This housing guides a lifter's nut carrier and stops its travel. From its front face: a neck with a 24.96 mm spigot, 10 mm long, enters and is held by three M5 set screws at 5.5 mm, whose seats in the neck lie 120° apart, the first 105° from the roller over the top. A bellows in the neck has air round it, which must get in and out through this housing; the leak tester's helium goes in the same way. A bronze bush, 22.04 mm outside and 16 mm long, guides the 15.96 mm carrier. Behind it a 25 mm head, 13.5 mm long, travels 20 mm between two acetal washers, 26.08 mm across and 1.5 mm thick. A plate closes the rear at 70 mm with a 25.96 mm spigot, 6 mm long, and four M3 screws on a 31.6 mm circle. On one side a 6 mm roller, centred at 33.5 to 53.5 mm, must hold the heading. Opposite, a sheet flag sweeps 30 to 58 mm, up to 6.4 mm above the axis. On the flag's side an M4 screw's dog, 2.5 mm across and 2 mm long, at 59.25 mm and 11 mm above the axis, ends a sensor carriage's travel and needs 0.5 mm each way. The roller takes 0.38 N m. It works in air; 150 a year.

Length and bores follow from the stack: 10.5 mm socket, 16 mm bush, 1 mm lip, two 1.5 mm washers, 33.5 mm for the head and its travel, and 6 mm of spigot make 70 mm.

The body is turned from 6061, 38 mm across, then milled and anodised black. The bush seats against a lip with an 18 mm bore, which the carrier clears. The rear bore is 26 mm; it grips the washers with 0.08 mm of interference and centres the plate.

The roller's slot is 6.05 ± 0.02 mm wide, so the roller turns freely with little play. At 28 mm long it leaves 1 mm beyond the roller at each end, and the washers stop the lift first. The flag's slot is 30 × 10 mm.

A 3.5 mm hole gives the dog its 0.5 mm each way. A 2 mm hole near the front lets air in and out ahead of the bush as the carrier moves.

CAD program (CadQuery, mm):

```python
"""Body. Its front face is at z = 0 and its rear at z = 70; y is up, and the roller is at +x."""

import math
import cadquery as cq

PITCH = {2: 0.4, 2.5: 0.45, 3: 0.5, 4: 0.7, 5: 0.8, 6: 1.0}
TAP_DRILL = {2: 1.6, 2.5: 2.05, 3: 2.5, 4: 3.3, 5: 4.2, 6: 5.0}
RUN_OUT = 3  # pitches of drilled hole below a blind thread
EDGE = 0.3
LEAD_IN = 0.5
BLEED_D = 2
LIFT_DOWN, LIFT_UP = 3, 17
FLANGE_T = 15
FLANGE_RECESS = 3
SMALL_T = 14
NECK_FREE = 28
NECK_SOCKET = 5
NECK_HEAD_T = 3
NECK_SPIGOT_D, NECK_SPIGOT_L = 25, 10
NECK_L = NECK_SOCKET + NECK_FREE + NECK_HEAD_T + NECK_SPIGOT_L
GRUB = 5
GRUB_AT = 5.5
GRUB_START = 105
BODY_D, BODY_L = 38, 70
BODY_BORE, BODY_SOCKET, BODY_LIP_D, BODY_LIP_T = 26, 10.5, 18, 1
BRONZE_BUSH_D, BRONZE_BUSH_L = 22, 16  # its bore is sized to H7 by the mandrel that presses it in
STOP_T = 1.5
BODY_SCREW = 3
BODY_SCREW_R = 15.8
BODY_SCREW_THREAD = 7.5
HEAD_L = 9
ROLLER_SLOT_W, ROLLER_SLOT_L = 6.05, 28
FLAG_FROM = 1  # from the head's front face to the flag's front edge, which so stays clear of the washer
FLAG_SLOT_W, FLAG_SLOT_L, FLAG_SLOT_UP, FLAG_SLOT_R = 10, 30, 2.5, 2.2
CARRIAGE_L = 36.5
CARRIAGE_RIB = 6.5
TRIM_RANGE = 0.5
SPRING_L = 7.5
STOP_PIN_UP = 11
STOP_PIN_AT = CARRIAGE_L - CARRIAGE_RIB / 2
DOG_D = 2.5
TRIM_STOP_FLOOR, TRIM_SPOT_D, TRIM_SPOT_FLOOR = 12.6, 6, 14.5  # the hole in the body that the dog runs in, and its spot face
X_SMALL = FLANGE_T - FLANGE_RECESS
X_NECK = X_SMALL + SMALL_T - NECK_SOCKET
X_BODY = X_NECK + NECK_L - NECK_SPIGOT_L
X_FRONT_STOP = X_BODY + BODY_SOCKET + BRONZE_BUSH_L + BODY_LIP_T
X_HEAD = X_FRONT_STOP + STOP_T + LIFT_UP
X_PLATE = X_BODY + BODY_L
X_CARRIAGE = X_PLATE - SPRING_L - CARRIAGE_L
ROLLER_SLOT_AT = X_HEAD + HEAD_L / 2 + (LIFT_DOWN - LIFT_UP) / 2 - X_BODY
FLAG_SLOT_AT = ROLLER_SLOT_AT + FLAG_FROM / 2
TRIM_STOP_AT = X_CARRIAGE + STOP_PIN_AT - X_BODY
TRIM_STOP_D = DOG_D + 2 * TRIM_RANGE
BODY_BLEED_DEPTH = (BODY_D - NECK_SPIGOT_D) / 2 + LEAD_IN


def radial(angle, radius, z):
    """A place on a round face, looking outward."""
    a = math.radians(angle)
    way = cq.Vector(math.cos(a), math.sin(a), 0)
    return cq.Workplane(cq.Plane(way * radius + cq.Vector(0, 0, z), (0, 0, 1), way))


def drilled(places, d, depth):
    """A hole from each current place down its -z; depth is that of the full diameter."""
    return places.circle(d / 2).extrude(-depth)


def tapped(places, size, depth):
    """A blind tapped hole at each current place."""
    return drilled(places, size, depth).union(drilled(places, TAP_DRILL[size], depth + RUN_OUT * PITCH[size]))


BODY_LIP = BODY_SOCKET + BRONZE_BUSH_L
BODY_OUTSIDE = [
    (BODY_D / 2 - EDGE, 0),
    (BODY_D / 2, EDGE),
    (BODY_D / 2, BODY_L - EDGE),
    (BODY_D / 2 - EDGE, BODY_L),
]
BODY_INSIDE = [
    (NECK_SPIGOT_D / 2 + LEAD_IN, 0),
    (NECK_SPIGOT_D / 2, LEAD_IN),
    (NECK_SPIGOT_D / 2, BODY_SOCKET),
    (BRONZE_BUSH_D / 2 + LEAD_IN, BODY_SOCKET),
    (BRONZE_BUSH_D / 2, BODY_SOCKET + LEAD_IN),
    (BRONZE_BUSH_D / 2, BODY_LIP),
    (BODY_LIP_D / 2, BODY_LIP),
    (BODY_LIP_D / 2, BODY_LIP + BODY_LIP_T),
    (BODY_BORE / 2, BODY_LIP + BODY_LIP_T),
    (BODY_BORE / 2, BODY_L - EDGE),
    (BODY_BORE / 2 + EDGE, BODY_L),
]
GRUB_ANGLES = [GRUB_START + k * 120 for k in range(3)]

body = cq.Workplane("XZ").polyline(BODY_OUTSIDE + BODY_INSIDE[::-1]).close().revolve(360, (0, 0), (0, 1))

# lets the bellows' air side breathe, and takes the leak tester's helium
body = body.cut(drilled(radial(0, BODY_D / 2, NECK_SPIGOT_L), BLEED_D, BODY_BLEED_DEPTH))

# the roller's track
body = body.cut(radial(0, 0, ROLLER_SLOT_AT).slot2D(ROLLER_SLOT_L, ROLLER_SLOT_W).extrude(BODY_D / 2))

# the flag's slot
body = body.cut(
    radial(180, 0, FLAG_SLOT_AT)
    .center(0, FLAG_SLOT_UP)
    .rect(FLAG_SLOT_L, FLAG_SLOT_W)
    .extrude(BODY_D / 2)
    .edges("|X")
    .fillet(FLAG_SLOT_R)
)

# ends the carriage's travel
trim_stop = radial(180, BODY_D / 2, TRIM_STOP_AT).center(0, STOP_PIN_UP)
body = body.cut(drilled(trim_stop, TRIM_SPOT_D, BODY_D / 2 - TRIM_SPOT_FLOOR))
body = body.cut(drilled(trim_stop, TRIM_STOP_D, BODY_D / 2 - TRIM_STOP_FLOOR))

for angle in GRUB_ANGLES:
    body = body.cut(drilled(radial(angle, BODY_D / 2, GRUB_AT), GRUB, BODY_D / 2))

body_screws = cq.Workplane("XY", origin=(0, 0, BODY_L)).polarArray(BODY_SCREW_R, 0, 360, 4)
body = body.cut(tapped(body_screws, BODY_SCREW, BODY_SCREW_THREAD))

result = body
```
